- Stops a hinged lid when it is open, and lets it shut freely. One at each side, 4,000 a year.
- Datum: the lid's hinge axis. The lid turns through 135°.
- Pivot on the lid, when shut: 97.7 mm in front and 85.9 mm below. Pivot on the wall: 122.3 mm in front and 118.8 mm below.
- Each pivot is a 10 mm bush, 4 mm long, between a lug and an 18 mm washer.
- With the lid shut, there is about 340 mm of free space from the lid's pivot along the line through the wall's pivot.
- Open, the lid leans past its balance and pulls about 16 N on each stay.
- Abrasive dust. No springs to clog, and nothing for the user to release.

The pivots are 41 mm apart when shut and 281 mm apart at 135°, so a plain link can't do it. A folding stay would, with an extra joint for grit to get into. One flat bar with a long slot needs no other moving piece.

A round 10.4 mm hole turns on the lid's bush. The slot, also 10.4 mm wide, slides over the wall's bush. Its centreline starts 37 mm from the hole, which leaves 4 mm spare when shut, and ends at 280.6 mm, where it meets the bush at 135°. The bar is 303 mm long overall and fits the free space.

It is 22 mm wide and 3 mm thick, which leaves 1 mm of side play on the 4 mm bush. Beside the slot there is 5.8 mm of steel on each side, so 16 N gives only 0.5 MPa. S235, laser-cut and zinc-plated, because paint would wear off in the slot.

The model, in CadQuery:

```python
"""Lid stay, lying flat. The origin is the centre of its round hole, not the lid's hinge axis, and the slot runs along +X."""

from math import degrees, radians, sin
import cadquery as cq

T = 1.2
DEPTH = 610
HEIGHT = 1424
SEAL = 8.2
LEAF_T = 1.2
KNUCKLE = 5.6
LID_HINGE_Y = 10
SLOPE = radians(40)
LID_EDGE_Z = 1184
LID_GAP = 3
LID_EDGE_Y, LID_TOP_Z = -DEPTH / 2 - LID_GAP - T, HEIGHT + LEAF_T + T
LID_L = (LID_TOP_Z - LID_EDGE_Z) / sin(SLOPE)
LID_OPEN, STAY_X, STAY_ENDS, STAY_W, STAY_T = 135, 422, (82, 42), 22, 3  # ends: the pivots on lid and wall, up the slope from the lid's middle
STAY_HOLE = 21
BUSH_D = 10
STAY_PLAY = 0.4


def position(location):
    return cq.Vector(location.toTuple()[0])


LID = cq.Location((0, LID_EDGE_Y, LID_EDGE_Z), (1, 0, 0), degrees(SLOPE)) * cq.Location((0, LID_L / 2, 0), (0, 1, 0), 180)
LID_PIN = cq.Vector(0, LID_HINGE_Y, HEIGHT + KNUCKLE / 2)
STAY_TOP = position(LID * cq.Location((STAY_X, STAY_ENDS[0], T + STAY_HOLE))) - LID_PIN
STAY_FOOT = position(LID * cq.Location((STAY_X, STAY_ENDS[1], 2 * T + SEAL + STAY_HOLE))) - LID_PIN
STAY_SHUT = STAY_FOOT - STAY_TOP
STAY_OPEN = STAY_FOOT - position(cq.Location((0, 0, 0), (1, 0, 0), -LID_OPEN) * cq.Location(STAY_TOP))

reach = STAY_OPEN.Length - STAY_PLAY / 2
slot_start = STAY_SHUT.Length - 4
stay = (
    cq.Workplane("XY")
    .moveTo(reach / 2, 0)
    .slot2D(reach + STAY_W, STAY_W)
    .moveTo(0, 0)
    .circle((BUSH_D + STAY_PLAY) / 2)
    .moveTo((slot_start + reach) / 2, 0)
    .slot2D(reach - slot_start + BUSH_D + STAY_PLAY, BUSH_D + STAY_PLAY)
    .extrude(STAY_T)
)

result = stay
```
